Six of these stand on a round terminal board and pass 24 V to the module above. As that module turns home, a sprung wire loop slides along each one.

Datum: the tower's axis at the board's upper face; z up, x outward through the contact, y square to it.

- Board: 1.6 mm thick, with 1 mm plated holes at x = 16, y = ±5.5.
- The loop needs a level, smooth contact line at z = 9.1 with its inner face at x = 15.6, clear from y = −2 to +7.
- The loop presses outward with up to 3 N. It arrives from above on the inner side, which must stay open.
- A plastic wall of 18.7 mm radius round the axis stands behind and may give support.
- Up to 0.15 A; damp air, −30 to +50 °C.
- Needed: 180,000 a year.

A staple of 0.8 mm wire does this with no die and no second piece. Its bridge is the contact line, level at 9.1 mm, and both ends are soldered into the board, so it cannot turn under the sliding loop. Phosphor bronze forms cleanly and stays stiff; tin makes it solder well and keeps the contact face from tarnishing.

The two ends differ. One rises straight from its hole. On the other side the bridge runs on past the hole, to a corner almost touching the plastic wall, and the wire slants back down to its hole. The wall then backs the 3 N push at this end. With the loop home, near y = 0, the straight leg still takes 1.8 N and bends by up to 0.2 mm, at about 330 MPa, so the wire must be hard-drawn. Where the slanted part turns down into the board it makes a knee, and the staple stands on that knee, which sets the height of that end for soldering. A jig must hold the bridge level and upright until the solder sets: in its 1 mm holes the wire can lean by 7°, which is 1.2 mm at the bridge.

Every bend has the same 1.2 mm radius, so the wire former needs one tool. The ends project 1.2 mm below the board.

The model, in FreeCAD:

```python
"""Base contact. Here z = 0 lies 2.4 mm above the board's upper face; x and y are as in the brief."""

import math

import FreeCAD as App
import Part
from FreeCAD import Vector

WALL = 2
BOARD_T = 1.6
WIRE_D = 0.8
BEND_R = 1.2
TAIL = 1.2
LEG_X = 16
LEG_Z = 6.7
LEG_END = 5.5
STAPLE_CORNER = 9.4
BASE_H = 10
BOSS_H = 4
STANDOFF_H = BOSS_H + WALL
STAPLE_Z = STANDOFF_H - BASE_H
BASE_CONTACT = [(LEG_X, -LEG_END, STAPLE_Z - TAIL), (LEG_X, -LEG_END, LEG_Z), (LEG_X, STAPLE_CORNER, LEG_Z),
                (LEG_X, LEG_END, STAPLE_Z + BOARD_T), (LEG_X, LEG_END, STAPLE_Z - TAIL)]  # its knee stands on the board


def wire_path(corners):
    """The centre line, with each corner rounded to BEND_R."""
    edges = []
    start = corners[0]
    for before, corner, after in zip(corners, corners[1:], corners[2:]):
        a = (before - corner).normalize()
        b = (after - corner).normalize()
        half = a.getAngle(b) / 2
        setback = BEND_R / math.tan(half)
        inward = (a + b).normalize()
        bend_start = corner + a * setback
        bend_mid = corner + inward * (BEND_R / math.sin(half) - BEND_R)
        bend_end = corner + b * setback
        if (bend_start - start).Length > 0.01:
            edges.append(Part.makeLine(start, bend_start))
        edges.append(Part.Arc(bend_start, bend_mid, bend_end).toShape())
        start = bend_end
    edges.append(Part.makeLine(start, corners[-1]))
    return Part.Wire(edges)


corners = [Vector(*point) for point in BASE_CONTACT]

profile = Part.Wire([Part.makeCircle(WIRE_D / 2, corners[0], corners[1] - corners[0])])
wire = wire_path(corners).makePipeShell([profile], True, False)

result = wire
Part.show(result)
```
